The actuator that raises a robot's arm pushes with 7 kN from a foot on the turret, and this bracket is that foot. When the gripper is pressed on the ground, the actuator can pull as hard. Its 16 mm pin lies 35 mm above a flat 12 mm aluminium plate that can be reached from below while the turret is open, but has a gear 3 mm under it; the actuator's eye is 29 mm wide, and its 64 mm square gearbox begins 24 mm from the pin. As the arm moves, the actuator swings from 23° above level, pointing forward, to 8° behind upright. The plate's edge is 41 mm ahead of the pin and a coupling 81 mm behind it; the robot works outdoors, and 25 brackets are needed a year.

The hardest case in thrust is the lowered arm. The thrust then pushes the pin back with 6.4 kN and down with 2.8 kN, and tries to tip the bracket over its rear edge. So the foot runs 48 mm behind the pin and only 18 mm ahead. The downward part steadies it, and what remains, 6.4 x 35 - 2.8 x 48 = about 90 N m, pulls the front screw with roughly 2 kN. A full pull at 8° behind upright loads that screw more: it lifts the pin with 6.9 kN, 48 mm ahead of the rear edge, and draws it back with 1.0 kN. The screw stands 44 mm ahead of that edge, so it takes up to (6.9 x 48 + 1.0 x 35) / 44 = 8.3 kN. An M10 screw in 13 mm of 6061 thread holds about 20 kN.

I mill it from 6061 in one piece. The slot is 29.4 mm wide, and the cheeks beside it are 10.3 mm thick. The pin presses on them with 7,000 / (2 x 10.3 x 16) = 21 MPa, which aluminium bears well.

The slot's floor is 13 mm thick and holds two M10 threads on the centre line, for countersunk M10 x 25 screws from under the plate: their heads clear the gear, and their ends stop level with the slot's floor. The cheeks' tops are rounded and end about 18 mm from the pin, so the gearbox swings past them. Behind, they slope down to the foot to save weight.

The model, in CadQuery:

```python
"""Actuator clevis. The origin lies on the plate under the pin; y points up and x to the back."""

import cadquery as cq

EYE_PIN = 16
EYE_W = 29
CLEVIS_X, CLEVIS_H, CLEVIS_HALF = -142, 35, 25

CLEVIS_BOLTS = [(CLEVIS_X + x, 0) for x in (4, 34)]

clevis = (
    cq.Workplane("XY")
    .workplane(offset=-CLEVIS_HALF)
    .polyline([(-18, 0), (48, 0), (48, 18), (12, CLEVIS_H + 16), (-18, CLEVIS_H + 16)])
    .close()
    .extrude(2 * CLEVIS_HALF)
)
for x, y, radius in ((48, 18, 3), (12, CLEVIS_H + 16, 12), (-18, CLEVIS_H + 16, 16)):
    clevis = clevis.edges(cq.selectors.NearestToPointSelector((x, y, 0))).fillet(radius)

clevis = (
    clevis.cut(cq.Workplane("XY").box(120, 60, EYE_W + 0.4).translate((0, 43, 0)))
    .faces(">Z")
    .workplane(origin=(0, CLEVIS_H, 0))
    .hole(EYE_PIN)
    .copyWorkplane(cq.Workplane("XZ"))
    .pushPoints([(x - CLEVIS_X, 0) for x, _ in CLEVIS_BOLTS])
    .circle(10 / 2)
    .cutBlind(-13)
)

result = clevis
```
